A belt idler stands on a gantry beam. Its axle is held at the top by a hood; this part keeps the lower end from swinging sideways while the belt is being tightened and in use.

Datum: the beam's top face at its end, on the centreline; y inward along the beam.
- The axle stands at y = 29 and moves 3 mm each way along y.
- Its lower end is a round nut, 8.7 mm across, whose underside is 2 mm above the beam. The idler's yoke above the nut starts at 4 mm.
- The beam has two T-slots with 6 mm mouths, 10 mm either side of the centreline.
- The hood's end wall is at y = 0, its side walls 20 mm from the centreline. Its roof covers everything up to y = 38.
- The wheel turns 7.5 mm above the beam, out to y = 47 at mid-travel.
- Sideways load: about 3 N.
- 300 a year.

With only 3 N to resist, position matters more than strength. A flat plate on the beam can reach the nut if it is thicker than 2 mm and thinner than 4 mm. 3 mm steel overlaps the nut by 1 mm and stays 1 mm under the yoke.

A slot cut 9.2 mm wide guides the 8.7 mm nut with 0.25 mm of play on each side, of which a powder coat 0.08 mm thick leaves 0.17 mm. Its closed end is centred at y = 26, the outer end of the axle's travel, and it runs out at the inner end, which makes the plate a fork.

Each prong has a 4.5 mm hole over a T-slot at y = 49, beyond the hood's roof. A low M4 button head there stands 5.2 mm above the beam, under the wheel.

The plate is 34 mm wide and starts at y = 4, clear of the hood's walls. It is one laser cut without bends, tumbled and powder-coated.

CAD program (CadQuery, mm):

```python
"""Idler plate. A fork that lies on the beam and guides the nut of the idler's axle.

The origin is on the beam's underside, 252 inward from its end; the brief's datum lies at y = -252, z = 20.
"""

import cadquery as cq

SIDES = (-1, 1)
CLEAR = {2: 2.4, 2.5: 2.9, 3: 3.4, 4: 4.5, 5: 5.5, 8: 8.4, 10: 10.5}  # ISO 273
CLINCH = {3: (4.2, 6.3, 1.5), 4: (5.4, 7.9, 2), 5: (6.4, 8.7, 2)}  # self-clinching nuts: hole, body, height
HEAVY = 3
BEAM_H = 20
BEAM_Y = (-252, 277)
CORE_X = 10
X_IDLER_Y = -223
IDLER_PLATE_SCREW_Y = -203

y0, y1 = BEAM_Y[0] + 4, IDLER_PLATE_SCREW_Y + 8
slot_width = CLINCH[5][1] + 0.5

plate = (
    cq.Workplane("XY", origin=(0, 0, BEAM_H))
    .moveTo(0, (y0 + y1) / 2)
    .rect(34, y1 - y0)
    .extrude(HEAVY)
    .edges("|Z")
    .fillet(4)
    .faces(">Z")
    .workplane(origin=(0, 0, 0))
    .pushPoints([(s * CORE_X, IDLER_PLATE_SCREW_Y) for s in SIDES])
    .hole(CLEAR[4])
    .pushPoints([(0, X_IDLER_Y + 17)])
    .slot2D(40 + slot_width, slot_width, 90)
    .cutThruAll()
)

result = plate
```
